We need the body of a small high-vacuum measuring chamber, 3,000 a year. It joins two stainless pieces by vacuum-tight welds.

Both neighbours have the outline 30 x 18 mm with R3 corners. Each has a recess of 28.4 x 16.4 mm, R2.2, 0.4 mm deep, to locate this part. The recess floors are 36 mm apart.

Outside, magnet faces stand 19 mm apart across the 18 mm side. Inside, a ring electrode 21.6 mm across at 2.8 kV wants 2 mm to the walls in the wide direction. In the narrow direction an electrode must go in that is 13.6 mm high at its base and 14.3 mm over its free arms, which then spring lightly against the walls.

The inside sees high vacuum in use and 10 bar absolute in a fault, with 1 bar outside. The chamber is baked at 200 °C. A hand load bends it with 5.4 N·m. It must not disturb the magnetic field.

The section is constant, so I saw it from drawn rectangular tube in 304L, which welds to its neighbours and is practically non-magnetic once annealed. The tube must be annealed after drawing, as cold work makes 304L somewhat magnetic.

Pressure on the flat sides sets the wall. At 2 mm, with mid-wall sides of 28 and 16 mm, the bending stress is 0.9 × (28² − 28 × 16 + 16²) / (2 × 2²) = 67 MPa, plus up to 6 MPa of tension, against a yield of 170 MPa. At 1 mm it would be over 280 MPa. The hand load adds about 6 MPa.

A 2 mm wall leaves 26 x 14 mm inside: 2.2 mm beside the ring, 0.4 mm more than the height of the other electrode's base, and 0.3 mm less than its free arms, which so press on the walls.

Both ends are faced, then stepped to 28.35 x 16.35 mm over 0.4 mm. The step centres the tube in each recess with 0.05 mm of play, and melts in the weld, so no crevice stays to hold gas.

The part in FreeCAD (millimetres):

```python
"""Chamber tube."""

import FreeCAD as App
import Part
from FreeCAD import Vector

TUBE_W = 30
TUBE_H = 18
TUBE_WALL = 2
TUBE_R = 3
TUBE_L = 36
STEP_W, STEP_H, FIT = 0.8, 0.4, 0.05  # steps that centre the tube's butt joints and melt in the weld
GAP = TUBE_H - 2 * TUBE_WALL
TUBE = (TUBE_W, TUBE_H, TUBE_R)
TUBE_SEAT = (TUBE_W - 2 * STEP_W, TUBE_H - 2 * STEP_W, TUBE_R - STEP_W)
TUBE_END = (TUBE_SEAT[0] - FIT, TUBE_SEAT[1] - FIT, TUBE_SEAT[2])


def rounded_box(width, height, radius, length, z=0):
    """Box along z, centred on the z axis, with rounded upright edges."""
    box = Part.makeBox(width, height, length, Vector(-width / 2, -height / 2, z))
    upright = [e for e in box.Edges if e.BoundBox.ZLength > length / 2]
    return box.makeFillet(radius, upright)


tube = rounded_box(*TUBE_END, TUBE_L)
tube = tube.fuse(rounded_box(*TUBE, TUBE_L - 2 * STEP_H, STEP_H))
tube = tube.cut(rounded_box(TUBE_W - 2 * TUBE_WALL, GAP, TUBE_R - TUBE_WALL, TUBE_L))

result = tube.removeSplitter()
Part.show(result)
```
